A robot's screen stands in the deck, held upright by one slim sheet-steel column, and this part ties the column to the deck's 7.9 mm plate, unseen from outside. The column's inside is 77 mm long and 50 deep. Measured along that length from its rear face, four 9 mm holes in the plate form a 42 x 27 mm rectangle centred at 34 mm, and a slot for the glass begins at 68. In depth, the rectangle's middle lies 24.5 mm from the inside of the sheet on the screen's side.

A cable opening of 22 x 26 mm, also centred at 34, goes through the plate right against the column's back cover. A 60 x 20 mm steel tube, 19.5 to 79.5 mm from that rear face, stands on the part, against the sheet on the screen's side. Guests may push the screen with 100 N, 1.18 m above the plate. 200 a year.

The push makes 118 N m at the plate. Across the 27 mm screw spacing, the pulling pair shares 4.4 kN, so about 2.2 kN on each screw. M8 threads need depth for that, and a flange outside the column isn't allowed, so the threads go into a thick block inside.

It is lasered from 9.53 mm S235 and welded to sheet and tube. A 16 mm screw through the deck's plate finds 8 mm of thread, one diameter. The threads are tapped after welding.

The outline is 62 x 49.8 mm and ends 3 mm short of the glass slot, so 45.5 mm of the tube's width stands on it. The cable opening comes within 0.2 mm of the back cover, so no wall could remain there. It becomes a notch open to the back, 22 mm wide and 26 deep, with 6 mm of steel left beside each rear thread.

The model, in CadQuery:

```python
"""Column foot. The origin is the middle of the four screws, on top of the deck's plate and 34 mm from the column's rear face.
+x runs toward the glass slot, +y toward the back cover."""

import cadquery as cq

T_COVER = 1.21
T_SPINE = 2.28
T_CAP = 9.53
FIT = 0.2  # gap between pieces that lie in each other
TUBE = (60, 20)
PILLAR_L = 30
SEAT_DEPTH = T_SPINE + TUBE[1]
COLUMN_T = SEAT_DEPTH + PILLAR_L + T_COVER
HEEL_W = 62
HEEL_SCREWS = (42, 27, 2, 2)
CABLE_WAY = (22, 26)
WAY_R = 8

WAY_Y = COLUMN_T / 2 - T_COVER - FIT - CABLE_WAY[1] / 2

y0, y1 = T_SPINE - COLUMN_T / 2, WAY_Y + CABLE_WAY[1] / 2

cable_way = (
    cq.Workplane("XY")
    .center(0, y1)
    .rect(CABLE_WAY[0], 2 * CABLE_WAY[1])
    .extrude(T_CAP)
    .edges("|Z")
    .fillet(WAY_R)
)

foot = (
    cq.Workplane("XY")
    .center(0, (y0 + y1) / 2)
    .rect(HEEL_W, y1 - y0)
    .extrude(T_CAP)
    .edges("|Z")
    .fillet(3)
    .cut(cable_way)
    .faces(">Z")
    .workplane(origin=(0, 0, 0))
    .rarray(*HEEL_SCREWS)
    .hole(8)
)

result = foot
```
